This is the lower half of a fog head on a mast. The datum is the mast's top face, on its axis. The mast is 75 mm outside and 69 mm inside, with M3 lock threads 8 mm down at 60 and 180 degrees. A 63 mm duct comes up inside it and ends level with its top. Four rectangular nozzles, 48 × 36 mm with 3 mm corners, point out at 45 degrees to the front and rise 15 degrees. Their axes meet 28 mm up, and their inner ends lie 58 mm along them. An upper half closes the head at the nozzles' middle planes. Between the nozzles its lip, 98.9 mm across, reaches 2.45 mm down into the lower half. Condensate of dilute acid must return to the duct. A nozzle's tip, 180 mm out, may be pushed sideways with 100 N. 300 a year.

Four half sockets, a spigot and a sloping floor in one piece call for injection moulding in ABS. With the seam in the nozzles' middle planes, every socket opens toward it and gets 1 degree of draft.

The hub is 102 mm across with 3 mm walls. Its sockets reach 78 mm out and so hold 20 mm of each nozzle. The floor falls 1 mm toward a 59 mm bore, which rests on the duct's end and returns the drops. Below, a spigot of 68.2 mm, 18 mm long, enters the mast and is bonded round the duct. Its 3.2 mm lock holes are drilled afterwards.

They are the weak spot. The push twists the head with 17 N m, about 265 N on each screw, or 38 MPa on the wall, which draft leaves 2.3 mm thick there. That is close to what ABS bears and has to be tested.

CAD program (CadQuery, mm):

```python
"""Head bowl. The origin lies on the mast's axis, 1245 mm below the mast's top face; z is up and x points to the front."""

import math
import cadquery as cq

DRAFT = 1  # degrees on the upright walls; the spigot has three quarters of it
LEAN = math.tan(math.radians(DRAFT))
LEAD_IN = 0.5
BOND = 0.1  # glue line, a side
MAST_D = 75
MAST_WALL = 3
MAST_TOP = 1245
HUB_D = 102
HUB_EDGE = 6
HUB_WALL = 3
NOZZLE_ANGLES, NOZZLE_RISE, NOZZLE_AXIS_Z = (45, 135, 225, 315), 15, 1273
NOZZLE_W, NOZZLE_H, NOZZLE_WALL, NOZZLE_R = 48, 36, 2, 3
NOZZLE_SEAT, NOZZLE_SOCKET, NOZZLE_TIP, SOCKET_WALL = 58, 78, 180, 2  # along the nozzle from the mast's axis
LINER_D = 63
LINER_WALL = 2
HUB_SPIGOT_D = 68.2
HUB_SPIGOT_L = 18
HUB_LAP = 2.5
HUB_LOCK_ANGLES, HUB_LOCK_Z, HUB_LOCK_D = (60, 180), 1237, 3.2


def polar(r, angle):
    return r * math.cos(math.radians(angle)), r * math.sin(math.radians(angle))


def outline(points):
    """A sketch through points; a third number rounds that corner."""
    corners = [p[:2] for p in points]
    sketch = cq.Sketch().polygon(corners + corners[:1])
    for p in points:
        if len(p) > 2 and p[2] > 0:
            corner = cq.selectors.NearestToPointSelector((p[0], p[1], 0))
            sketch = sketch.reset().vertices(corner).fillet(p[2]).reset()
    return sketch


def turned(points):
    return cq.Workplane("XZ").placeSketch(outline(points)).revolve(360, (0, 0, 0), (0, 1, 0))


def radial(angle, r, z, rise=0):
    """A plane at r from the mast's axis whose z points outward, raised by rise; its y is up."""
    out, up = math.cos(math.radians(rise)), math.sin(math.radians(rise))
    return cq.Plane(origin=(*polar(r, angle), z), xDir=(*polar(1, angle + 90), 0), normal=(*polar(out, angle), up))


def on_nozzle(angle, along):
    return cq.Workplane(radial(angle, 0, NOZZLE_AXIS_Z, NOZZLE_RISE)).workplane(offset=along)


HUB_LOCKS = [radial(angle, MAST_D / 2, HUB_LOCK_Z) for angle in HUB_LOCK_ANGLES]


def seam_z(reach):
    # The head's halves meet in the middle planes of the four nozzles
    return NOZZLE_AXIS_Z + reach * math.tan(math.radians(NOZZLE_RISE))


def hub_r(z):
    return HUB_D / 2 - abs(z - seam_z(HUB_D / 2)) * LEAN


def above_seam(play=0):
    """All that lies over the seam; the cap's lip reaches down into the bowl."""
    low, high = HUB_D / 4, 2 * HUB_D

    def funnel(drop, d):
        disc = cq.Workplane("XY", origin=(0, 0, MAST_TOP)).circle(d / 2).extrude(seam_z(3 * HUB_D) - MAST_TOP)
        return (
            cq.Workplane("XY", origin=(0, 0, seam_z(low) - drop))
            .rect(2 * low, 2 * low)
            .workplane(offset=seam_z(high) - seam_z(low))
            .rect(2 * high, 2 * high)
            .loft()
            .rotate((0, 0, 0), (0, 0, 1), NOZZLE_ANGLES[0])
            .intersect(disc)
        )

    return funnel(HUB_LAP + play, HUB_D - HUB_WALL + 2 * play).union(funnel(0, 3 * HUB_D))


def socket_halves(way, grow, start, end):
    """The upper (1) or lower (-1) halves of the four sockets, with draft toward the seam."""
    w, h, past = NOZZLE_W / 2 + grow, NOZZLE_H / 2 + grow, 3 * HUB_LAP
    corners = [(w, way * h, NOZZLE_R + grow), (-w, way * h, NOZZLE_R + grow), (-w - (h + past) * LEAN, -way * past), (w + (h + past) * LEAN, -way * past)]
    sockets = cq.Workplane()
    for angle in NOZZLE_ANGLES:
        sockets.add(on_nozzle(angle, start).placeSketch(outline(corners)).extrude(end - start))
    return sockets


def bowl_form():
    edge, top, seam = MAST_TOP + HUB_EDGE, seam_z(HUB_D / 2) + HUB_LAP, hub_r(seam_z(HUB_D / 2))
    tip, taper = MAST_TOP - HUB_SPIGOT_L, 0.75 * HUB_SPIGOT_L * LEAN
    return (
        turned([(0, MAST_TOP), (LINER_D / 2 + BOND, MAST_TOP), (LINER_D / 2 + BOND + taper, tip), (HUB_SPIGOT_D / 2 - taper, tip), (HUB_SPIGOT_D / 2, MAST_TOP),
                (hub_r(edge) - HUB_EDGE, MAST_TOP, 2), (hub_r(edge), edge, 2), (seam + HUB_LAP * LEAN, top), (0, top)])
        .faces("<Z")
        .edges()
        .chamfer(LEAD_IN)
        .union(socket_halves(-1, SOCKET_WALL + BOND, NOZZLE_SOCKET / 2, NOZZLE_SOCKET))
    )


def bowl_moulding():
    """The floors of all four ways fall back into the liner, which is bonded into the spigot."""
    bore, slant, top = LINER_D / 2 - LINER_WALL, HUB_WALL * math.tan(math.radians(22.5)), seam_z(HUB_D / 2) + 2 * HUB_LAP
    edge = MAST_TOP + HUB_EDGE + slant
    hollow = turned([(0, MAST_TOP - 1), (bore, MAST_TOP - 1), (bore, MAST_TOP + HUB_WALL - 1), (hub_r(edge) - HUB_EDGE - slant, MAST_TOP + HUB_WALL, 1),
                     (hub_r(edge) - HUB_WALL, edge, 1), (HUB_D / 2 - HUB_WALL + 2 * HUB_LAP * LEAN, top), (0, top)])
    return (
        bowl_form()
        .cut(hollow)
        .cut(socket_halves(-1, BOND, NOZZLE_SEAT, NOZZLE_TIP))
        .cut(socket_halves(-1, -NOZZLE_WALL / 2, NOZZLE_SOCKET / 3, NOZZLE_SEAT))
        .cut(above_seam(BOND / 2))
    )


bowl = bowl_moulding()
for lock in HUB_LOCKS:
    bowl = bowl.cut(cq.Workplane(lock).circle(HUB_LOCK_D / 2).extrude(-3 * MAST_WALL))

result = bowl
```
